- Connects a lead's bare end to the circuit board of a solar inverter. Eight serve panel leads at 16 A, two the grid cores at 8.7 A and 230 V.
- Heights are from the board's top face.
- Panel leads: tinned strands of 4 mm², about 2.6 mm across, lying level with their axis at 13.7. They are fixed in the case wall and are lowered from above, all four of a side at once.
- Grid cores: 1.5 mm², placed one by one by hand.
- Board: 1.6 mm thick, with two 2.0 mm plated holes per terminal, 3.6 mm apart across the lead.
- Panel terminals stand 10 mm apart in that same direction, at up to 60 V; the two grid ones 11 mm, at 230 V.
- Above, an insulating sheet lies at 18.95. Below, the earthed metal floor is 3.7 mm under the board; stay 3 mm off it.
- Cord pull is held at the wall. Everything is potted afterwards.
- 2,000,000 a year, ten per unit.

Four stiff leads come down together, so each terminal must catch its lead without being threaded or clamped. A flat blade with an open fork does this, and it can be stamped from 1 mm copper in one stroke with no bend. Copper carries the current with little loss, and tin helps the solder to wet.

- **Fork:** 3 mm wide for 2.6 mm of strands, with its floor 1.5 mm under the lead's axis. The prongs rise 3 mm above that axis, so the lead can't roll out before soldering, and a grid core can be hooked round one.
- **Blade:** 7.5 mm wide, which leaves 2.5 mm between panel terminals and 3.5 mm between the grid pair. It is 16.7 mm high and stays 2.25 mm under the sheet.
- **Legs:** two, 1.5 x 1 mm. Their 1.8 mm diagonal enters the 2.0 mm holes, and together they carry 16 / 3 = 5.3 A/mm² over a very short length. They end 0.7 mm below the board, 3 mm off the floor.
- **Shoulders:** beside the legs, they stand on the board and set the fork's height.

The part in CadQuery (millimetres):

```python
"""Lead terminal."""

import cadquery as cq

TRAY_DEPTH = 27
FLOOR = 2.5
ROOM_DEPTH = TRAY_DEPTH - FLOOR
DC_DEPTH = 5.5
BOARD_THICK = 1.6
BOARD_GAP = 3.7
BOARD_UNDER = ROOM_DEPTH - BOARD_GAP
BOARD_TOP = BOARD_UNDER - BOARD_THICK
TAIL = BOARD_THICK + 0.7  # leads end this far below the board's top, 3 clear of the floor
TERMINAL_WIDTH, TERMINAL_THICK, TERMINAL_FORK, TERMINAL_LEG, TERMINAL_LEGS, TERMINAL_CORNER, TERMINAL_NOOK = 7.5, 1, 3, 1.5, 3.6, 1, 0.5
TERMINAL_HIGH = BOARD_TOP - DC_DEPTH + TERMINAL_FORK


def terminal_outline():
    """Corners (across, up) of the blade with its two legs, and the fork into which a lead's end drops."""
    edge, outer, inner = TERMINAL_WIDTH / 2, (TERMINAL_LEGS + TERMINAL_LEG) / 2, (TERMINAL_LEGS - TERMINAL_LEG) / 2
    half = [(inner, TERMINAL_NOOK), (inner, -TAIL), (outer, -TAIL)]
    half += [(outer, 0), (edge, 0), (edge, TERMINAL_HIGH)]
    half += [(TERMINAL_FORK / 2, up) for up in (TERMINAL_HIGH, BOARD_TOP - DC_DEPTH - TERMINAL_FORK / 2)]
    return half + [(-across, up) for across, up in reversed(half)]


def is_nook(edge):
    """Whether an edge is a low corner to round; those where the legs meet the shoulders stay sharp."""
    across, up = abs(edge.Center().y), edge.Center().z
    return up < TERMINAL_FORK and (abs(up) > 0.01 or across > TERMINAL_WIDTH / 2 - 0.01)


terminal = (
    cq.Workplane("YZ")
    .polyline(terminal_outline())
    .close()
    .extrude(TERMINAL_THICK / 2, both=True)
)
# the blade's top and the fork
terminal = terminal.edges("|X").filter(lambda e: e.Center().z > TERMINAL_FORK).fillet(TERMINAL_CORNER)
# the blade's foot and the legs
terminal = terminal.edges("|X").filter(is_nook).fillet(TERMINAL_NOOK)

result = terminal
```
